Tested switches are let go above an opening in a table. Between the opening and the column behind it there is a ledge where a tilted switch could lodge. Please bridge it.

Datum: the column's front face, at table level, in the column's middle. The column is 84 wide and 15 thick, with two 4.5 mm holes through it, 25 to each side and 62 up. The opening's edge runs parallel to the face, 13 in front of it. A switch of 0.1 kg falls from 49 above the table. Its body passes 18 to 64 in front of the face, and from 60 to 8 on the side toward the machine's centre. Above 88 a carriage passes.

Nothing may stick out where a switch could catch. Up to 1.2 million switches a year slide past; the hall is dry. 40 pieces a year.

A falling switch should meet one smooth surface from column to opening. A single sheet does that. It lies flat on the column from 82 mm down to 14 mm, then slopes forward at 45° and ends at the opening's edge, 1 mm above the table.

The loads are tiny, so 1 mm is thick enough. Stainless 304 is chosen for wear: tilted switches rub on it all year, and there is no coating to scrape off.

Screw heads on the front would catch a switch. Two M4 studs are pressed into 4 mm holes instead, flush in front, and their nuts sit behind the column.

The width follows the column, 84 mm. The last 18 mm of the switch's length toward the machine's centre therefore pass beside the sheet; that is accepted, since most of the body is covered. Laser cutting and one fold make the part.

The part in CadQuery (millimetres):

```python
"""Chute."""

import math

import cadquery as cq

OPENING_Y = (-28, 50)
UPRIGHT_W, BEAM_FACE = 84, -41
BEAM_Z = (82, 132)
CHUTE_T, CHUTE_STUDS = 1, [(-25, 62), (25, 62)]

reach = OPENING_Y[0] - BEAM_FACE
bend_z = reach + 1
inner_bend_z = bend_z + CHUTE_T * math.tan(math.radians(22.5))
lip = CHUTE_T * math.sin(math.radians(45))

chute = (
    cq.Workplane("YZ")
    .polyline([
        (0, BEAM_Z[0]), (0, bend_z), (reach, 1),
        (reach + lip, 1 + lip), (CHUTE_T, inner_bend_z), (CHUTE_T, BEAM_Z[0]),
    ])
    .close()
    .extrude(UPRIGHT_W / 2, both=True)
)
chute = chute.edges("|X").edges(cq.selectors.NearestToPointSelector((0, 0, bend_z))).fillet(2 * CHUTE_T)
chute = chute.edges("|X").edges(cq.selectors.NearestToPointSelector((0, CHUTE_T, inner_bend_z))).fillet(CHUTE_T)

studs = cq.Workplane("XZ", origin=(0, 2 * CHUTE_T, 0)).pushPoints(CHUTE_STUDS).circle(4 / 2).extrude(3 * CHUTE_T)
chute = chute.cut(studs)

result = chute
```
